Close the back and bottom of an outdoor electrical box, 2,000 a year, measuring from its outer back face, its centreline (positive to the right, seen from behind) and the ground. The side panels' inner faces are 281 mm apart, with 5 mm locating pegs 25 mm up and 8.5 mm in from the back, and 10 mm round nuts 358.5 mm up and 19 mm in; the front panel's inner face is 224.5 mm away, the bottom's underside 4 mm up, and the lid's seal rests at 363.9 mm. Inside, three fuse carriers need M6 fixings at 17 and −77 mm across and 225, 275.5 and 326 mm up, an M5 earth screw passes through at 90 across and 340.5 up, two rails with 5.3 mm holes locate at ±126.5 across and 155 up, and the capacitors' carrier puts up to 460 N on the bottom in transport, while condensate must drain.

Back and bottom are one blank of 1.5 mm DC01, punched, folded and later powder coated, so the lower rear edge has no joint. The front stays separate: in a U, two legs of about 360 mm only 226 mm apart would foul the press brake.

Five flanges 18 mm deep give room for spot welds to the sides and front. The two upright ones carry 5.3 mm holes for the sides' pegs. Over their top 16 mm they are cut back to 9 mm, which clears the nuts, whose edges start 14 mm from the back.

The bottom's side flanges are 186 mm long and stop short of the corners, leaving slits for condensate. Two half-sheared pegs, 5 mm across and 0.9 mm high, enter the rails' holes and save a jig. Six 6 mm holes take self-clinching studs for the fuse carriers, and a 5.5 mm hole passes the earth screw. The studs' hold in sheet this thin is to be tested.

The model, in build123d:

```python
"""Rear wall and floor, lying on the outer back face: x runs up from the ground, y across from the centreline, z inward."""

from build123d import *

WIDTH, DEPTH, HEIGHT = 284, 226, 368
T, BEND_R = 1.5, 1.2  # 16 gauge steel
BEND_OUT = BEND_R + T
INNER_W = WIDTH - 2 * T
FLOOR_Z = 4
LAP, LAP_SPAN = 18, 186  # spot-weld flanges, and their length on floor and rails
TOP_LAP, TOP_LAP_L = 9, 16  # the walls' flanges are cut back beside the lid's nuts
PEG_D, PEG_H, PEG_HOLE = 5, 0.9, 5.3  # half-shears locate the panels for welding
SIDE_PEG_IN, SIDE_PEG_Z = 8.5, 25
RAIL_PEG_X, RAIL_PEG_Z = 126.5, 155
RAIL_PEGS = [(RAIL_PEG_Z, s * RAIL_PEG_X) for s in (-1, 1)]
GASKET_SET = 2.6
WALL_TOP = HEIGHT - T - GASKET_SET
STUD_XS, FUSE_Z, FUSE_PITCH = (17, -77), 275.5, 50.5
FUSE_ZS = [FUSE_Z + i * FUSE_PITCH for i in (1, 0, -1)]
STUDS = [(x, z) for z in FUSE_ZS for x in STUD_XS]
STUD_D = 6
EARTH_X = 90
EARTH_Z = 340.5
EARTH_HOLE = 5.5
X, Y, Z = Vector(1, 0, 0), Vector(0, 1, 0), Vector(0, 0, 1)
UP = (Align.CENTER, Align.CENTER, Align.MIN)


def flange(corner, out, up, height, span, t=T, r=BEND_R):
    """A square bend and its leg: the sheet runs along out to the outer corner, and turns toward up."""
    with BuildPart() as part:
        with BuildSketch(Plane(corner, out, out.cross(up))):
            with Locations((-r - t, r + t)):
                Circle(r + t)
                Circle(r, mode=Mode.SUBTRACT)
                Rectangle(r + t, r + t, align=(Align.MIN, Align.MAX), mode=Mode.INTERSECT)
            with Locations((0, r + t)):
                Rectangle(t, height - r - t, align=(Align.MAX, Align.MIN))
        extrude(amount=span / 2, both=True)
    return part.part


def web(x0, x1, width, y=0):
    with Locations(((x0 + x1) / 2, y)):
        Box(x1 - x0, width, T, align=UP)


def half_shear(d=PEG_D, h=PEG_H):
    Cylinder(d / 2, T + h, align=UP)
    Cylinder(d / 2, h, align=UP, mode=Mode.SUBTRACT)


def wall(bottom):
    start = FLOOR_Z + BEND_OUT
    with BuildPart() as part:
        web(bottom, WALL_TOP, INNER_W - 2 * BEND_OUT)
        for s in (-1, 1):
            add(flange(((start + WALL_TOP) / 2, s * INNER_W / 2, 0), Y * s, Z, LAP, WALL_TOP - start))
        with Locations((WALL_TOP, 0, TOP_LAP)):
            Box(2 * TOP_LAP_L, WIDTH, LAP, align=UP, mode=Mode.SUBTRACT)
        with Locations(Location((SIDE_PEG_Z, 0, SIDE_PEG_IN), (90, 0, 0))):
            Hole(PEG_HOLE / 2)
        with Locations(*RAIL_PEGS):
            half_shear()
    return part.part


# Rear wall and floor are one blank; a U with the front wall would strike the brake's ram
flat_w = INNER_W - 2 * BEND_OUT
with BuildPart() as part:
    add(wall(FLOOR_Z + BEND_OUT))
    add(flange((FLOOR_Z, 0, 0), -X, Z, DEPTH - T - BEND_OUT, flat_w))
    add(flange((FLOOR_Z, 0, DEPTH - T), Z, X, LAP, flat_w))
    for s in (-1, 1):  # the floor drains at the ends of these flanges
        add(flange((FLOOR_Z, s * INNER_W / 2, DEPTH / 2), Y * s, X, LAP, LAP_SPAN))
    with Locations(*[(z, x) for x, z in STUDS]):
        Hole(STUD_D / 2)
    with Locations((EARTH_Z, EARTH_X)):
        Hole(EARTH_HOLE / 2)

result = part.part
```
